Each drive wheel of a cleaning machine turns on its own 25 mm shaft, and this part holds the shaft's bearings. Distances run outward from the outer face of a 10 mm mounting plate.

- Mounting plate: a 62.4 mm hole round the shaft, and four 9 mm holes on an 80 mm circle.
- Gear motor: on the plate's inner face, with four M8 threads on an 80 mm circle and a spigot 46 mm across and 5 long. Shaft and motor must be in line.
- Two 6205 bearings (25 x 52 x 15), from -3 to 12 and from 23 to 38.
- A bore circlip for 52 mm holds the outer bearing.
- Shaft seal 32 x 52 x 7, from 41 to 48.
- The wheel's hub begins at 49 and turns.
- Tyre load: 640 N at rest, 1,650 N at peak torque, acting at 58.
- Water and detergent from the floor.
- 600 a year.

Alignment decides how this is made. It is turned from C45 bar, with nose, flange, bearing seat and the 46 mm bore that centres the gear motor cut in one chucking, so the bearings stand square to the mounting face and in line with the motor. A second chucking finishes the inner end.

One 52 mm bore takes both bearings and the seal. The inner bearing stops at a shoulder and the outer one at a circlip in a 55 mm groove. The nose is 62 mm across, which leaves 5 mm of wall and 3.5 under the groove. It ends at 48, 1 mm short of the hub, and so carries the outer bearing close to the tyre.

At peak load that bearing sees 1,650 x 53.5/26 = 3.4 kN, which bends the nose at the flange with about 6.5 MPa. The flange, 98 mm across and 8 thick, has four 9 mm holes: long screws clamp housing, plate and motor together. Zinc plating protects it.

CAD program (OpenSCAD, mm):

```openscad
// Bearing housing. z runs outward along the axle from the middle of the machine; the plate's outer face, the brief's zero, is z = 240.

$fn = 96;
eps = 0.01;

LEAD_IN = 0.6;
CLEAR_M8 = 9;  // ISO 273 medium
MOUNT_X = 230;
MOUNT_T = 10;
FLANGE_D = 98;
FLANGE_T = 8;
DRIVE_PCD = 80;
NOSE_D = 62;
BEARING = [25, 52, 15];
BEARING_X = 237;
SLEEVE = [32, 11];
CIRCLIP = [55, 2];
OUTER_BEARING_X = BEARING_X + BEARING[2] + SLEEVE[1];
CIRCLIP_X = OUTER_BEARING_X + BEARING[2];
HUB_X = CIRCLIP_X + SLEEVE[1];
SPIGOT = [46, 5];

FLANGE_X = MOUNT_X + MOUNT_T;
NOSE_X = HUB_X - 1;
LIP_X = MOUNT_X + 1;
LIP_D = SPIGOT[0];
CIRCLIP_GROOVE = CIRCLIP[1] + 0.15;

seat = BEARING[1] / 2;
nose = NOSE_D / 2;
flange = FLANGE_D / 2;
lip = LIP_X;
c = LEAD_IN;

groove = [
    [seat, CIRCLIP_X + CIRCLIP_GROOVE],
    [CIRCLIP[0] / 2, CIRCLIP_X + CIRCLIP_GROOVE],
    [CIRCLIP[0] / 2, CIRCLIP_X],
    [seat, CIRCLIP_X]
];
outside = [
    [nose - c, lip],
    [nose, lip + c],
    [nose, FLANGE_X],
    [flange, FLANGE_X],
    [flange, FLANGE_X + FLANGE_T],
    [nose, FLANGE_X + FLANGE_T],
    [nose, NOSE_X - c],
    [nose - c, NOSE_X]
];

module bore(d, start, end) {
    translate([0, 0, start - eps])
        cylinder(d = d, h = end - start + 2 * eps);
}

module ring_of(count, pcd, start = 45) {
    for (k = [0 : count - 1])
        rotate([0, 0, start + 360 * k / count])
            translate([pcd / 2, 0, 0])
                children();
}

// A round piece from its (radius, z) corners.
module revolved(profile) {
    rotate_extrude()
        polygon(profile);
}

module housing() {
    difference() {
        revolved(concat(
            [[LIP_D / 2, lip]],
            outside,
            [[seat + c, NOSE_X], [seat, NOSE_X - c]],
            groove,
            [[seat, BEARING_X], [LIP_D / 2, BEARING_X]]
        ));
        ring_of(4, DRIVE_PCD)
            bore(CLEAR_M8, FLANGE_X, FLANGE_X + FLANGE_T);
    }
}

housing();
```
